Three long M5 bolts draw a sprocket against one face of a moulded nylon wheel hub. Their heads pull on the opposite face, and this part goes under them.

- Bolts: on a 21.5 mm radius, 120° apart, hexagon heads 8 mm across flats and 3.5 mm high.
- Pull: about 3.5 kN a bolt, so that friction carries 45 N m of wheel torque.
- The hub's face is a boss 53 mm across, widened by pads at the bolts. A spigot 33 mm across stands 2.5 mm out of its middle. It holds a bearing flush with its end, which must stay free to meet a spacer.
- A fixed steel plate lies 7.5 mm from the hub's face; the turning bolt heads must clear it.
- Exposed to dust and the odd splash.
- Four on each vehicle.

A bare head would press on about 29 mm² of nylon: 3,500 / 29 = 120 MPa, which crushes it. One shared plate spreads the three pulls over the boss. Even on the boss alone, about 1,200 mm², the mean pressure would be 9 MPa.

It is S235, laser-cut, tumbled and zinc-plated. At 2 mm thick it stays 0.5 mm below the spigot's end, so the spacer still meets the bearing. With 3.5 mm heads on top, 2 mm remains to the fixed plate.

The outline is a triangle with 10 mm corners, pointing at the bolts. Metal lies where the heads press, out to 40 mm, and the flats come in to 25 mm from the centre. The middle hole is 33.3 mm, to slip over the spigot. Bolt holes are 5.5 mm, which leaves about 2 mm between them and the middle hole.

CAD program (FreeCAD, mm):

```python
"""Hub plate."""

import FreeCAD as App
import Part
from FreeCAD import Vector
from math import cos, radians, sin

SPIGOT_D = 33
HUB_BOLT_R, HUB_BOLTS, HUB_PLATE_R = 21.5, 3, 31
THIN = 2


def polar(r, angle, centre=(0, 0)):
    return centre[0] + r * cos(radians(angle)), centre[1] + r * sin(radians(angle))


HUB_BOLT_PLACES = [polar(HUB_BOLT_R, 360 * k / HUB_BOLTS) for k in range(HUB_BOLTS)]


def hub_plate_outline():
    corner_r = 10
    half = 180 / HUB_BOLTS
    centre_r = HUB_PLATE_R + 19 - corner_r / cos(radians(half))

    # Each rounded corner as its start, middle and end point
    corners = []
    for k in range(HUB_BOLTS):
        angle = 360 * k / HUB_BOLTS
        centre = polar(centre_r, angle)
        corners.append([Vector(*polar(corner_r, angle + turn, centre), 0) for turn in (-half, 0, half)])

    edges = []
    for k, (start, middle, end) in enumerate(corners):
        next_start = corners[(k + 1) % HUB_BOLTS][0]
        edges.append(Part.Arc(start, middle, end).toShape())
        edges.append(Part.LineSegment(end, next_start).toShape())
    return Part.Face(Part.Wire(edges))


plate = hub_plate_outline().extrude(Vector(0, 0, THIN))
holes = [Part.makeCylinder(SPIGOT_D / 2 + 0.15, THIN + 2, Vector(0, 0, -1))]
holes += [Part.makeCylinder(2.75, THIN + 2, Vector(x, y, -1)) for x, y in HUB_BOLT_PLACES]
plate = plate.cut(holes)

result = plate
Part.show(result)
```
